This is the bottom plate of a wafer robot's lift; 20 a year. Positions are x, y from the robot's turning axis, in mm.

- Above it stand an upright on M6 screws at (-48, 68), (0, 68), (48, 68) and two tie rods at (±55, -55).
- The lift screw's bearing sits on top at (-72, 0): pilot 34, four M4 screws on a 42 circle at 45°. It must keep the screw true to the guides, and pushes or pulls up to 1200 N.
- The lift motor, 40 square, rises through at (0, -72). Its plate slides underneath on M4 screws at (±31, -72).
- A second motor, 40 square, on the axis, dips 27 below the plate's top.
- A can of bore 196 closes round the rim, on four radial M4 screws at 45°.
- A belt guard hangs on M4 posts at (75.2, 27.4), (-61.3, 51.4), (30, -35).
- Cable bundles up to 10 thick pass at (72, 47), (50, -70), (0, 86), with their plugs already on.

Nearly everything in the lift meets at this plate, so it is milled from flat precision plate in 6061-T6, with its threads cut in a jig. At 195.7 mm across it fits the can with 0.15 mm all round.

The bearing's 34 mm seat is bored to fit, so the pilot and not the bearing's screws places the lift screw in the plate. The plate itself has 0.3 mm of play each way on its M6 screws. These are therefore tightened with the lift at its lowest, where its nut holds the screw true to the guides. Its thrust bends the strip between the upright and the left tie rod. Beside the seat, 35 mm of width is left: 1200 N x 68 x 55/123 mm / (35 x 10²/6) = 63 MPa, about a quarter of yield. The 10 mm thickness also leaves 3 mm on each side of the M4 threads in the rim.

The central hole is 58 mm, wider than the 56.6 mm diagonal of a 40 mm square. The lift motor's cut-out is 48 mm wide, so the motor can shift to tighten its belt.

The three cable slots are 14 mm wide and open to the rim. Looms are laid in from the side, so no plug has to pass through.

CAD program (build123d, mm):

```python
"""Robot floor."""

from build123d import *

RIGHT, LEFT, BACK, FRONT, UP, DOWN = (1, 0, 0), (-1, 0, 0), (0, 1, 0), (0, -1, 0), (0, 0, 1), (0, 0, -1)
ADD, CUT = Mode.ADD, Mode.SUBTRACT
PITCH = {3: 0.5, 4: 0.7, 5: 0.8, 6: 1, 8: 1.25, 12: 1.75}
CLEAR = {3: 3.4, 4: 4.5, 5: 5.5, 6: 6.6}
LEAD_IN = 0.5  # the usual chamfer


def spot(x, y, z, way=UP, turn=0):
    tilt = {UP: (0, 0, 0), DOWN: (180, 0, 0), RIGHT: (0, 90, 0), LEFT: (0, -90, 0), FRONT: (90, 0, 0), BACK: (-90, 0, 0)}
    return Location((x, y, z), tilt[way]) * Rot(0, 0, turn)


def pair(half, middle=0):
    return (middle - half, middle + half)


def grid(xs, ys, zs, way=UP, turn=0):
    xs, ys, zs = (v if isinstance(v, (tuple, list)) else [v] for v in (xs, ys, zs))
    return [spot(x, y, z, way, turn) for x in xs for y in ys for z in zs]


def circle(across, count, z, way=UP, start=0):
    return [spot(*polar(across / 2, start + 360 * k / count), z, way) for k in range(count)]


def radial(across, count, z, start=0):
    return [Rot(0, 0, start + 360 * k / count) * spot(across / 2, 0, z, RIGHT) for k in range(count)]


def sunk(places, depth):
    return [place * Pos(0, 0, -depth) for place in places]


def behind(places, depth):
    """The same axes, looking out of the far face of a wall of that depth."""
    return [place * spot(0, 0, -depth, DOWN) for place in places]


def within(frames, places):
    return [frame * place for frame in (frames if isinstance(frames, list) else [frames]) for place in places]


ORIGIN = Location()
DECK_Z = 850
THIN = 1.5
AXIS_X, ROBOT_Y = 25, 280
ROBOT = Pos(AXIS_X, ROBOT_Y, DECK_Z)
FLANGE_T = 10
CAN_D = 196
SPINE_Y = 62
SPINE_T = 12
SPINE_L = 335
FLOOR_T = 10
TIE_X = pair(55)
TIE_Y = -55
SPINE_SCREW_X = (-48, 0, 48)
ROBOT_TOP_SCREWS = grid(SPINE_SCREW_X, SPINE_Y + SPINE_T / 2, FLANGE_T) + grid(TIE_X, TIE_Y, FLANGE_T)
ROBOT_FLOOR_SCREWS = behind(ROBOT_TOP_SCREWS, FLANGE_T)
ROBOT_FLOOR = ROBOT * Pos(0, 0, -SPINE_L - FLOOR_T)
CAN_SCREWS = radial(CAN_D + 2 * THIN, 4, FLOOR_T / 2, start=45)
GUARD_POSTS = circle(160, 3, 0, DOWN, start=20)[:2] + [spot(30, -35, 0, DOWN)]
SCREW_AT = (-72, 0)
LIFT_MOTOR_AT = (0, -72)
CABLE_NOTCHES = [spot(72, 47, 0), spot(50, -70, 0, UP, -90), spot(0, 86, 0, UP, 90)]
FLOOR_NOTCH_W = 14
RIM_THREAD = 8
SUPPORT_SCREWS = circle(42, 4, 10, start=45)
SERVO_PLATE_T = 5
SERVO_PLATE_SCREWS = grid(pair(31), 0, SERVO_PLATE_T)
SERVO_WELL = 58
LIFT_MOTOR = ROBOT_FLOOR * spot(*LIFT_MOTOR_AT, 0, DOWN)
STANDING, HANGING = (Align.CENTER, Align.CENTER, Align.MIN), (Align.CENTER, Align.CENTER, Align.MAX)


def disc(across, z0, z1, at=(0, 0), mode=ADD):
    with Locations((*at, min(z0, z1))):
        Cylinder(across / 2, abs(z1 - z0), align=STANDING, mode=mode)


def drill(places, across, depth):
    with Locations(*places):
        Cylinder(across / 2, depth, align=HANGING, mode=CUT)


def lead_in(places, across, size=LEAD_IN):
    with Locations(*places):
        Cone(across / 2, across / 2 + size, size, align=HANGING, mode=CUT)


def seat(places, across, depth, lead=LEAD_IN):
    """A reamed or bored hole, H7, with a chamfered mouth."""
    drill(places, across, depth)
    lead_in(places, across, lead)


def tap(places, size, depth):
    """A blind metric thread, with its core hole three pitches deeper."""
    drill(places, size, depth)
    drill(places, size - PITCH[size], depth + 3 * PITCH[size])


def raised(sketch, place, z0, z1, mode=ADD):
    plane = Plane(place).offset(min(z0, z1))
    extrude(plane * sketch, abs(z1 - z0), dir=plane.z_dir, mode=mode)


def pad(size, z0, z1, at=(0, 0), radius=0, place=ORIGIN, mode=ADD):
    """A rectangle, with rounded corners or fully round ends, extruded along the z of a place."""
    with BuildSketch() as outline:
        with Locations(at):
            if radius >= min(size) / 2:
                SlotOverall(max(size), min(size), rotation=0 if size[0] > size[1] else 90)
            elif radius:
                RectangleRounded(*size, radius)
            else:
                Rectangle(*size)
    raised(outline.sketch, place, z0, z1, mode)


def cable_notches(wide, t):
    """Open to the rim, so that the harness is laid in with its plugs on."""
    for notch in CABLE_NOTCHES:
        pad((40 + wide, wide), 0, t, (20, 0), wide / 2, notch, CUT)


with BuildPart() as plate:
    disc(CAN_D - 0.3, 0, FLOOR_T)
    drill(ROBOT_FLOOR_SCREWS, CLEAR[6], FLOOR_T)
    seat([spot(*SCREW_AT, FLOOR_T)], 34, FLOOR_T)  # pilot of the fixed support FK10
    drill(within(Pos(*SCREW_AT), SUPPORT_SCREWS) + GUARD_POSTS, 4, FLOOR_T)  # M4
    pad((48, 60), 0, FLOOR_T, (LIFT_MOTOR_AT[0], LIFT_MOTOR_AT[1] - 6), 5, mode=CUT)
    drill(behind(within(ROBOT_FLOOR.inverse() * LIFT_MOTOR, SERVO_PLATE_SCREWS), SERVO_PLATE_T + FLOOR_T), 4, FLOOR_T)  # M4
    cable_notches(FLOOR_NOTCH_W, FLOOR_T)
    disc(SERVO_WELL, 0, FLOOR_T, mode=CUT)  # the turn servo dips in here at the foot of the lift
    tap(sunk(CAN_SCREWS, THIN), 4, RIM_THREAD)

result = plate.part
```
